- Closes the battery bay under a toy car. The toy standards ask for a tool to open it, and for a screw that stays with the door.
- Datum: the chassis' underside as Z 0, and a line 1.7 mm ahead of the battery bay as X 0, rearward positive.
- The battery is 57.4 long, 50.6 wide and 14.5 high. The bay takes up 6.2 mm of its height, and is 60.6 long and 52.4 wide.
- The chassis floor is 1.8 mm thick and has two slots from X -0.2 to 2.2, 5.4 mm wide, at Y ±14.
- At X 66.7, Y 0 there is a threaded insert for an M2.5 x 10 captive screw: head 5 x 2.1, held by a washer that lies in the chassis' recess.
- The ground is about 16 mm below. As the toy folds, it rocks over the door's rear end.
- The folding drive can press the nose on the door's rear end with up to 5 N.
- Opened at every charge. 100,000 a year.

Under the chassis the battery still needs 14.5 - 6.2 = 8.3 mm. So the door is a tray, 10.2 mm deep with a 1.5 mm wall, which leaves 0.4 mm over the battery and about 6 mm to the ground. The sides lean in by 7 degrees.

Two hooks, 5 mm wide, go into the front slots and over the chassis floor with 0.1 mm of play; the door is then swung shut. They stand out past the front wall, so the lower half of the mould forms their undersides and no slides are needed. One screw at the rear does the rest.

The tray runs out behind in a rounded lobe. It makes room for the screw behind the battery, and gives the toy a smooth surface to rock over. The screw's head sinks into a slot and bears on 1.6 mm, clear of the ground. A solid block round it, 12.6 mm wide, backs up the lobe. The lobe's end has a radius of 10.5 mm, for the sake of the edge on which the toy rocks: between the slot and the 0.8 mm chamfer at the lobe's end, the underside is 1.6 mm wide in the middle and 1 mm a little to each side. A blunter end, of 18 mm radius between the same flanks, would lie 1.4 mm further forward and leave only 0.24 mm and about 0.04 mm, a lip that would chip and turn sharp. ABS suits the knocks; three shallow chevrons mark the outside.

The part in FreeCAD (millimetres):

```python
"""Battery door. Here X points forward and Z up; the brief's X 0 lies at X -34.5, and its Z 0 at Z -3.8."""

import math

import FreeCAD as App
import Part
from FreeCAD import Vector

WALL = 1.8
PIN_DRAFT = 0.6
WELL_FLOOR = 1.6
BELLY_Z = -3.8
DOOR_X, DOOR_Y, DOOR_Z, DOOR_WALL, DOOR_LEAN = (-98.5, -34.5), 28.6, -14, 1.5, 7
DOOR_SCREW_X, LOBE_X, TAB_Y, TAB_W = -101.2, -108.2, 14, 5
DOOR_SCREW = (2.5, 10)
DOOR_SCREW_HEAD = (5, 2.1)
CHEVRON_X, CHEVRON_PITCH, CHEVRON_Y = -62, 11.7, 14
DOOR_CHAMFER = 0.8


def tan(degrees):
    return math.tan(math.radians(degrees))


DOWN = Vector(0, 0, -1)
SIDES = (1, -1)


def outline(corners, z, inset=0.0):
    """A wire at height z through corners (x, y) or (x, y, radius), moved in by inset."""
    points = [Vector(c[0], c[1], z) for c in corners]
    way = math.copysign(1, sum(a.x * b.y - a.y * b.x for a, b in zip(points, points[1:] + points[:1])))
    rounds = []
    for k, corner in enumerate(corners):
        come = (points[k] - points[k - 1]).normalize()
        go = (points[(k + 1) % len(points)] - points[k]).normalize()
        inward = Vector(-come.y - go.y, come.x + go.x, 0) * (way / (1 + come.dot(go)))
        at, half = points[k] + inward * inset, come.getAngle(go) / 2
        radius = corner[2] - math.copysign(1, come.cross(go).z * way) * inset if len(corner) > 2 else 0
        if radius > 0.15:
            crown = at + (go - come).normalize() * (radius * (1 / math.cos(half) - 1))
            reach = radius * math.tan(half)
            rounds.append((at - come * reach, crown, at + go * reach))
        else:
            rounds.append((at,))
    edges = []
    for here, after in zip(rounds, rounds[1:] + rounds[:1]):
        if len(here) == 3:
            edges.append(Part.Arc(*here).toShape())
        if (after[0] - here[-1]).Length > 1e-6:
            edges.append(Part.LineSegment(here[-1], after[0]).toShape())
    return Part.Wire(edges)


def both(half):
    """The whole of a plan whose left half is given."""
    return half + [(x, -y, *r) for x, y, *r in reversed(half) if y]


def oblong(x0, x1, y0, y1, radius=0):
    return [(x, y, radius) if radius else (x, y) for x, y in ((x0, y0), (x1, y0), (x1, y1), (x0, y1))]


def prism(corners, start, end, lean, level, inset=0.0):
    """A solid along Z whose sides lean in toward its end. It has the plan's size at level."""
    way = math.copysign(1, end - start)
    wires = [outline(corners, z, inset + (z - level) * way * tan(lean)) for z in (start, end)]
    return Part.makeLoft(wires, True, True)


def door_plan(inset=0.0):
    x0, x1 = DOOR_X
    return both([(x1, DOOR_Y - 2.2), (x1 - 2.2, DOOR_Y), (x0, DOOR_Y, 2.5 + inset), (x0, 17.5), (LOBE_X - 1.4, 0, 10.5)])  # a blunter lobe would leave less than 1 mm behind the screw's slot


def door_body():
    """The outside of the door, with the chamfer round its bottom."""
    chamfer_z = DOOR_Z + DOOR_CHAMFER * math.cos(math.radians(DOOR_LEAN))
    wires = [
        outline(door_plan(), BELLY_Z),
        outline(door_plan(), chamfer_z, (BELLY_Z - chamfer_z) * tan(DOOR_LEAN)),
        outline(door_plan(), DOOR_Z, (BELLY_Z - DOOR_Z) * tan(DOOR_LEAN) + DOOR_CHAMFER),
    ]
    return Part.makeLoft(wires, True, True)


def door_tray(inset):
    return prism(door_plan(inset), BELLY_Z + 1, DOOR_Z + inset, DOOR_LEAN, BELLY_Z, inset)


def door_hollows():
    """The slot round the screw's head, and three chevrons."""
    r = DOOR_SCREW_HEAD[0] / 2 + 0.2
    top = BELLY_Z - WELL_FLOOR
    slot = prism(oblong(DOOR_SCREW_X - r, DOOR_SCREW_X + r, -5, 5, r), DOOR_Z - 1, top, PIN_DRAFT, top)
    hole = Part.makeCylinder((DOOR_SCREW[0] + 0.2) / 2, 3, Vector(DOOR_SCREW_X, 0, BELLY_Z), DOWN)
    chevrons = []
    for k in range(3):
        x = CHEVRON_X - k * CHEVRON_PITCH
        plan = both([(x, 0), (x + 10, CHEVRON_Y), (x + 15, CHEVRON_Y), (x + 5, 0)])
        chevrons.append(Part.Face(outline(plan, DOOR_Z - 1)).extrude(Vector(0, 0, 1.5)))
    return [slot, hole, *chevrons]


door = door_body().cut(door_tray(DOOR_WALL))

block = prism(oblong(LOBE_X - 2, DOOR_X[0] + 1.9, -6.3, 6.3), DOOR_Z + 1, BELLY_Z, PIN_DRAFT, BELLY_Z)
door = door.fuse(block.common(door_tray(DOOR_WALL / 2)))

for side in SIDES:
    x, over = DOOR_X[1], BELLY_Z + WALL + 0.1
    hook = [(x - 1.5, BELLY_Z), (x, BELLY_Z), (x, over), (x + 1.6, over), (x + 1.6, over + 0.6), (x + 1, over + 1.1), (x - 1.5, over + 1.1)]
    points = [Vector(px, side * TAB_Y - TAB_W / 2, pz) for px, pz in hook]
    door = door.fuse(Part.Face(Part.makePolygon(points + points[:1])).extrude(Vector(0, TAB_W, 0)))
door = door.removeSplitter()

for hollow in door_hollows():
    door = door.cut(hollow)

result = door
Part.show(result)
```
